- Outer raceway for one row of crossed rollers in a moving table; the same piece serves either side.
- Datum: the rail's mid-length, on the face towards the rollers, at roller height.
- Rollers 4 mm in diameter and 3.8 long, their row 0.5 in front of that face. Centres travel from -32 to +24 lengthwise, their retainer from -35 to +27.
- The table's channel: floor 5 below; wall 14 behind the face, or 14.3 on the side where M4 set screws push the rail, at -20, 0 and +20, at roller height.
- M5 threads in the floor at the same three places, 8 behind the face, 7.5 of thread to be used.
- The fixed housing passes 6 above.
- The channel is free from -43 to +40, closing plates included.
- Closing plates 2.66 thick, one on each end of the rail, each held by a countersunk M3 x 8 screw at roller height, 5.75 behind the face.
- Up to 290 N per roller, in jolts at the stops perhaps 760 N.
- 6,000 a year.

The rollers press with about 1,400 MPa, and 2,300 in jolts, so this is O1 tool steel at 61 HRC: milled soft, hardened, then ground on its seats and raceway.

A length of 73 mm keeps every roller on full raceway and leaves room for a closing plate at each end. The section is 14 x 10 mm, 1 mm below the passing housing. The 90 degree groove opens by 0.4 mm at its ends to let the rollers in.

The screws decide the rest. An ordinary 5 mm M5 head would sink its counterbore to roller height, under 1 mm from the groove's root and with 1.25 mm of wall facing the set screws. Low heads need only 3.5 mm. The counterbore ends 1.5 mm above roller height, and the set screws press on 3.25 mm of steel. A 0.4 mm radius in each counterbore guards against quench cracks. The holes are symmetrical, so one rail fits both sides.

The part in CadQuery (millimetres):

```python
"""Rail. Origin: the middle of its grooved face."""

import math
import cadquery as cq

SIDES = (-1, 1)
PITCH = {3: 0.5, 4: 0.7, 5: 0.8, 6: 1}
CLEAR = {3: 3.4, 4: 4.5, 5: 5.5, 6: 6.6}
TAP_DRILL = {3: 2.5, 4: 3.3, 5: 4.2, 6: 5.1}
PAST_THREAD = 2  # pitches of drilled hole under a blind thread
POINT = 140  # drill point
LEAD_IN = 0.3
ROLLER_D = 4
RAIL_GAP = 1
RAIL_L, RAIL_W, RAIL_H = 73, 14, 10
RAIL_SCREW_X, RAIL_SCREW_Y = (-20, 0, 20), 8
RAIL_SINK_D, RAIL_SINK_R = 9.5, 0.4
RAIL_SINK = 3.5
VEE_DEPTH = ROLLER_D / math.sqrt(2) - RAIL_GAP / 2
VEE_LEAD, VEE_LEAD_L = 0.4, 2  # each end of a raceway opens out to let the rollers in
RELIEF_SLOT, RELIEF_DEPTH = 1, 2.3  # run-out for the grinding wheel
STEEL_EDGE = 0.4
RAIL_STOPPER_W = 11.5
STOPPER_THREAD = 6.5


def drilled_depth(size, depth):
    return depth + PAST_THREAD * PITCH[size]


def blind_thread(size, depth, origin):
    """The room of a blind thread that runs in along -x from its chamfered mouth at origin."""
    r, drill_r = size / 2, TAP_DRILL[size] / 2
    drilled = drilled_depth(size, depth)
    tip = drill_r / math.tan(math.radians(POINT / 2))
    return (
        cq.Workplane("XY", origin=origin)
        .polyline([
            (0, 0),
            (0, r + LEAD_IN),
            (-LEAD_IN, r),
            (-depth, r),
            (-depth, drill_r),
            (-drilled, drill_r),
            (-drilled - tip, 0),
        ])
        .close()
        .revolve(360, (0, 0, 0), (1, 0, 0))
    )


def vee(depth):
    """The corners of a 90 degree raceway section about z = 0."""
    return [(0, -depth), (0, depth), (depth, 0)]


def vee_mouth(end):
    """The lead-in of a raceway, from the end of the rail to its true section."""
    return (
        cq.Workplane("YZ", origin=(end * RAIL_L / 2, 0, 0))
        .polyline(vee(VEE_DEPTH + VEE_LEAD))
        .close()
        .workplane(offset=-end * VEE_LEAD_L)
        .polyline(vee(VEE_DEPTH))
        .close()
        .loft(ruled=True)
    )


rail = cq.Workplane("XY").box(RAIL_L, RAIL_W, RAIL_H, centered=(True, False, True)).edges("|X").chamfer(STEEL_EDGE)

# raceway, with the relief at its root
groove = cq.Workplane("YZ").polyline(vee(VEE_DEPTH)).close().extrude(RAIL_L / 2, both=True)
relief = cq.Workplane("XY").box(RAIL_L, RELIEF_DEPTH, RELIEF_SLOT, centered=(True, False, True))
rail = rail.cut(groove.union(relief))
for end in SIDES:
    rail = rail.cut(vee_mouth(end))

# screw holes
rail = (
    rail.faces(">Z")
    .workplane(origin=(0, RAIL_SCREW_Y, RAIL_H / 2))
    .pushPoints([(x, 0) for x in RAIL_SCREW_X])
    .cboreHole(CLEAR[5], RAIL_SINK_D, RAIL_SINK)
)
rail = (
    rail.edges("%CIRCLE")
    .edges(cq.selectors.RadiusNthSelector(-1))
    .edges("<Z")
    .fillet(RAIL_SINK_R)  # against cracks in the quench
)
rail = rail.faces(">Z").edges("%CIRCLE").chamfer(LEAD_IN)

# stopper threads
thread = blind_thread(3, STOPPER_THREAD, (RAIL_L / 2, RAIL_STOPPER_W / 2, 0))
rail = rail.cut(thread).cut(thread.mirror("YZ"))

result = rail
```
